One of these goes into each end of a stepper's stator, to keep the windings off the steel; 40,000 are needed a year. The stack is 32 mm long, with eight poles 5.5 mm wide. Its slots run from 19.5 to 24.8 mm from the axis, measured along the poles, with mouths 1.8 mm wide toward the bore. Midway between two poles, a flat ends each slot at 25.6 mm from the axis. Each pole gets 30 turns of 0.5 mm wire in five layers, laid by a needle through the mouth. Above the stack's end face, a cap leaves an octagonal room 51 mm across flats and 6.5 mm high, round a central boss 37.2 mm in diameter. On one end a 0.8 mm circuit board with two 1.5 mm holes, on a 51 mm circle at 67.5° and 112.5°, must be located. The winding may reach 130 °C.

Eight thin slot liners joined by an end plate make one moulding in PA6-GF30, which stands 130 °C. Each liner reaches 15.7 mm down, so two halves leave 0.6 mm open in the middle, where the tight wire stands at least 0.9 mm off the steel.

Walls are 0.8 mm with 0.5° of draft and 0.1 mm of play in the slot. The wire turns over each pole on a 1.2 mm radius, so it meets no edge. A rim and inner tabs, 3.6 mm high, hold in coil ends that reach 3.5 mm.

The liners have rounded roots that would foul the stator's sharp edges, so a 0.2 mm pad on each pole lifts them clear. Each liner's mouth is 2 mm wide at its tip and opens by 3° a side, so the mould halves shut on a taper and don't scrape. Eight pegs guide the wires between coils, and two of them locate the board.

CAD program (build123d, mm):

```python
"""Insulator."""

import math
from build123d import *

SHUT_OFF = 3  # degrees, on the edges of a notch, where one half of a die or mould shuts on the other
EDGE = 0.2
STATOR_BORE = 35
POLES = 8
POLE_W, SHOE_BACK, YOKE_IN, SLOT_CORNER, SLOT_MOUTH, SLOT_R = 5.5, 19.5, 24.8, 25.6, 1.8, 0.3
LINER_T, LINER_L, LINER_PLAY, LINER_DRAFT = 0.8, 15.7, 0.1, 0.5
LINER_R, LINER_OUTER_R = LINER_T / 2, 1.5 * LINER_T  # inside and outside corners
LINER_INSET = LINER_PLAY + LINER_T
LINER_MOUTH, MOUTH_CORE_L = SLOT_MOUTH + 2 * LINER_PLAY, 6.5  # the mouth is so wide at the liner's tip, and widens toward the end plate
PAD_H, PAD_W, PAD_L, PAD_SLOPE = 0.2, 4.6, 5, 45  # a pad on each pole lifts the liners' root fillets off the stator's edges
END_PLATE_T, RIM_OUT, RIM_H, TAB_IN = PAD_H + LINER_T, 25.2, 3.6, 19.1
PEG_D = 1.2
PEG_H = 1.3
PEG_CIRCLE = 51
COIL_MIDDLE = (SHOE_BACK + YOKE_IN) / 2
BASE = (Align.CENTER, Align.CENTER, Align.MIN)


def polar(r, angle):
    return r * math.cos(math.radians(angle)), r * math.sin(math.radians(angle))


def circle_of(diameter, count, start=0):
    return [polar(diameter / 2, start + 360 * k / count) for k in range(count)]


def lean(depth, angle):
    return depth * math.tan(math.radians(angle))


PEGS = circle_of(PEG_CIRCLE, POLES, 180 / POLES)


def rounded(points, plane=Plane.XY):
    """A polygon; a third number rounds that corner."""
    with BuildSketch() as sketch:
        Polygon(*[p[:2] for p in points], align=None)
        for x, y, radius in [p for p in points if len(p) == 3]:
            fillet(sketch.vertices().sort_by_distance((x, y, 0))[0], radius)
    return plane * sketch.sketch


def disc(diameter, bore=0):
    with BuildSketch() as sketch:
        Circle(diameter / 2)
        if bore:
            Circle(bore / 2, mode=Mode.SUBTRACT)
    return sketch.sketch


def octagon(half_width, radius=0):
    with BuildSketch() as sketch:
        RegularPolygon(half_width, POLES, major_radius=False, rotation=180 / POLES)
        if radius:
            fillet(sketch.vertices(), radius)
    return sketch.sketch


def drafted(sketch, z0, z1, angle, edge=0):
    """The sketch drawn from z0 to z1, narrowing by the draft angle; edge rounds the far end."""
    up = Vector(0, 0, z1 - z0)
    solids = []
    for face in sketch.faces():
        solid = Solid.extrude(Pos(0, 0, z0) * face, up)
        walls = [f for f in solid.faces() if abs(f.normal_at().Z) < 0.5]
        solid = solid.draft(walls, Plane((0, 0, z0), z_dir=up), angle)
        solids.append(solid.fillet(edge, solid.faces().sort_by(Axis((0, 0, 0), up))[-1].edges()) if edge else solid)
    return Compound(solids)


def slot_corners(inset=0, mouth=SLOT_MOUTH, radius=SLOT_R):
    """One winding slot about +x, between two poles, with its mouth reaching into the bore."""
    c, s = polar(1, 180 / POLES)
    back, side, yoke = SHOE_BACK + inset, POLE_W / 2 + inset, YOKE_IN - inset
    along_pole = [(back, (back * s - mouth / 2) / c), (back, side), (yoke, side), (yoke, (SLOT_CORNER - inset - yoke * c) / s)]
    half = [(STATOR_BORE / 2 - 1, -mouth / 2), *[(u * c + v * s, v * c - u * s, *([radius] if radius else [])) for u, v in along_pole]]
    return half + [(x, -y, *r) for x, y, *r in half[::-1]]


SLOT_ANGLES = [180 / POLES + 360 * k / POLES for k in range(POLES)]


def turned_by(angles):
    return Locations(*[Rot(0, 0, angle) for angle in angles])


def liner_outline():
    """It follows the slot about +x, and is closed until its mouth is cut."""
    mouth, *corners = slot_corners(LINER_PLAY, 0, LINER_OUTER_R)[1:-2]
    return rounded([mouth[:2], *corners])


def winding_room():
    """The channel between rim and tabs and the insides of all liners: a ring that straddles each pole."""
    inset, half = LINER_INSET - lean(RIM_H - PAD_H, LINER_DRAFT), POLE_W / 2 + LINER_INSET
    top, foot = half - lean(LINER_T, LINER_DRAFT), half + lean(LINER_L + PAD_H, LINER_DRAFT)
    saddle = [(-foot, -LINER_L), (foot, -LINER_L), (top, END_PLATE_T, LINER_OUTER_R), (-top, END_PLATE_T, LINER_OUTER_R)]
    with BuildSketch() as ring:
        add(octagon(YOKE_IN - inset))
        RegularPolygon(SLOT_CORNER - inset, POLES, major_radius=False, mode=Mode.INTERSECT)
        add(octagon(SHOE_BACK + inset), mode=Mode.SUBTRACT)
    with BuildPart() as room:
        add(drafted(ring.sketch, RIM_H, -LINER_L, LINER_DRAFT))
        with PolarLocations(SHOE_BACK, POLES):
            add(Solid.extrude(rounded(saddle, Plane.YZ).face(), (YOKE_IN - SHOE_BACK, 0, 0)), mode=Mode.SUBTRACT)
        floors = room.faces().filter_by_position(Axis.Z, PAD_H + EDGE, END_PLATE_T + EDGE).filter_by(Axis.Z)
        fillet(floors.edges().group_by(SortBy.LENGTH)[-1], LINER_R)  # they run on down the liners
    return room.part


def liner_mouth():
    """The way in for the winding needle."""
    with BuildSketch() as mouth:
        with Locations((SHOE_BACK + LINER_INSET, 0)):
            Rectangle(MOUTH_CORE_L, LINER_MOUTH + 2 * lean(RIM_H + LINER_L, SHUT_OFF))
    return drafted(mouth.sketch, RIM_H, -LINER_L, SHUT_OFF)


with BuildSketch() as pads:
    with PolarLocations(COIL_MIDDLE, POLES):
        Rectangle(PAD_L, PAD_W)
with BuildPart() as insulator:
    add(drafted(octagon(RIM_OUT), PAD_H, RIM_H, LINER_DRAFT))
    with turned_by(SLOT_ANGLES):
        add(drafted(liner_outline(), PAD_H, -LINER_L, LINER_DRAFT))
    underside = insulator.faces().filter_by(Axis.Z).group_by(Axis.Z)[1][0]
    fillet(underside.inner_wires().edges(), LINER_R)
    add(drafted(pads.sketch, PAD_H, 0, PAD_SLOPE))
    add(drafted(disc(2 * TAB_IN), RIM_H, 0, LINER_DRAFT), mode=Mode.SUBTRACT)
    add(winding_room(), mode=Mode.SUBTRACT)
    with turned_by(SLOT_ANGLES):
        add(liner_mouth(), mode=Mode.SUBTRACT)
    with Locations(*[(x, y, RIM_H) for x, y in PEGS]):  # they guide the crossovers, and two locate the board
        Cylinder(PEG_D / 2, PEG_H, align=BASE)
    chamfer(insulator.faces().group_by(Axis.Z)[-1].edges(), EDGE)

result = insulator.part
```
